Wanted: the small roller that climbs a ramp in the chuck release of a nail drill. Two work together, so we need 40,000 a year.

Each turns on a fixed 2.5 mm hardened peg that points straight out from the tool's axis. Measured from that axis, the roller has room between 6.45 mm, where the ring that holds the peg ends, and 8.85 mm, where a liner shuts it in. The hardened ramp is the edge of a slot in a wall that reaches from 6.5 to 8.7 mm. The slot will be cut to suit your diameter, up to 6 mm.

The load is about 60 N per roller, at hand speed and greased. Misuse at the end stops puts about 200 N on each. The ramp is milled in straight cuts, so its surface leans up to 13° out of parallel with the peg. Contact must not run onto the roller's edge.

The leaning ramp decides the shape. A plain cylinder would carry its 60 N on one edge. A crown of 3.5 mm radius over a width of 1.8 mm turns through asin(0.9 / 3.5) = 14.9° before the edge, which covers the 13° lean.

The liner is round and the roller's end is flat, so the end's rim, 2.38 mm from the peg's axis, meets the liner first, at √(8.85² − 2.38²) = 8.52 mm. The 1.8 mm width leaves 8.52 − 6.45 − 1.8 = 0.27 mm of end float, so the roller cannot jam between ring and liner.

The diameter is 5 mm. With a 2.6 mm hole, which runs freely on the 2.5 mm peg, the wall is 1.2 mm at the middle and about 1.1 mm at the edges.

A crowned contact is small and highly stressed, so the roller is 100Cr6 bearing steel, hardened to 60 HRC. It is turned first, and the crown is ground after hardening. The 200 N in misuse is still to be tested. The two ends are alike, so it can go on either way round.

The part in OpenSCAD (millimetres):

```openscad
// Roller. Z runs out along the peg, and Z = 0 is the roller's outer end, not the tool's axis.

$fn = 96;

PEG_D = 2.5;
ROLLER_D = 5;
ROLLER_W = 1.8;
ROLLER_CROWN = 3.5;
ROLLER_HOLE = PEG_D + 0.1;
ROLLER_EDGE = ROLLER_D - 2 * ROLLER_CROWN + sqrt(4 * pow(ROLLER_CROWN, 2) - pow(ROLLER_W, 2));

CROWN_STEPS = 16;
CROWN_ANGLE = asin(ROLLER_W / 2 / ROLLER_CROWN);

module roller() {
    rotate_extrude()
        polygon(concat(
            [[ROLLER_HOLE / 2, 0], [ROLLER_EDGE / 2, 0]],
            [for (i = [1 : CROWN_STEPS - 1])
                let (a = CROWN_ANGLE * (1 - 2 * i / CROWN_STEPS))
                [ROLLER_D / 2 - ROLLER_CROWN + ROLLER_CROWN * cos(a),
                 -ROLLER_W / 2 + ROLLER_CROWN * sin(a)]],
            [[ROLLER_EDGE / 2, -ROLLER_W], [ROLLER_HOLE / 2, -ROLLER_W]]
        ));
}

roller();
```
